A crop-spraying drone keeps its power board in an open-topped housing between two frame plates. This part closes the housing and carries the flight electronics. 200 are needed a year. Datum: the housing's centre, at the upper plate's top face.

- Housing: a regular octagon, 170 mm across flats. Its rim lies 2 mm below the datum face and carries a foam strip 5 mm wide and 3 mm high.
- Upper plate: a round opening of 186 mm. Eight M4 press nuts stand on a 206 mm circle, in line with the octagon's corners.
- Signal leads of 3 mm rise between the housing's flats and the edge of the opening, and must stay outside the seal.
- On top: a flight controller of 54 × 74 mm at the centre, and a receiver of 48 × 34 mm centred 60 mm behind it.
- Two 3 mm cables come up from the board through a 14 mm grommet, in front of the controller.
- Spray and wash water must stay out.

The lid must press on the whole rim yet leave gaps just outside it for the leads. A plain disc would close those gaps, so I start from a 220 mm disc and cut eight round bays of 34 mm radius, one at each flat.

Each bay comes in to 86 mm from the centre. That is 1 mm outside the housing's flat, so the seal stays covered, and 7 mm short of the opening's edge, where a 3 mm lead passes easily.

What remains between the bays is eight ears in line with the octagon's corners. Each has a 4.5 mm hole on the 206 mm circle. Screwed down on the plate, the lid squeezes the foam from 3 to 2 mm.

Carbon-epoxy plate, 2.5 mm thick, is stiff and light, and routing cuts outline and holes from flat stock. The 14 mm cable hole lies 56 mm in front of the centre, clear of the controller's edge at 37 mm.

CAD program (OpenSCAD, mm):

```openscad
// Controller deck. The lid of the board's housing; signal leads come up outside the seal, in the bays between its ears.

$fn = 360;

CLEAR_4 = 4.5;
PLATE_T = 2.5;
HOUSING_AF = 170;
SMALL_PORT_D = 14;
DECK_D = 220;
DECK_PCD = 206;
DECK_BAY_R = 34;
DECK_PORT_Y = -56;
DECK_EARS = 8;
EAR_FILLET_R = 4;

module polar(r, count, first = 0) {
    for (k = [0 : count - 1])
        rotate(first + 360 * k / count)
            translate([r, 0])
                children();
}

module outline() {
    offset(r = EAR_FILLET_R)
        offset(delta = -EAR_FILLET_R)
            difference() {
                circle(d = DECK_D);
                polar(HOUSING_AF / 2 + 1 + DECK_BAY_R, DECK_EARS)
                    circle(r = DECK_BAY_R);
            }
}

module deck() {
    linear_extrude(height = PLATE_T)
        difference() {
            outline();
            polar(DECK_PCD / 2, DECK_EARS, 22.5)
                circle(d = CLEAR_4);
            translate([0, DECK_PORT_Y])
                circle(d = SMALL_PORT_D);
        }
}

deck();
```
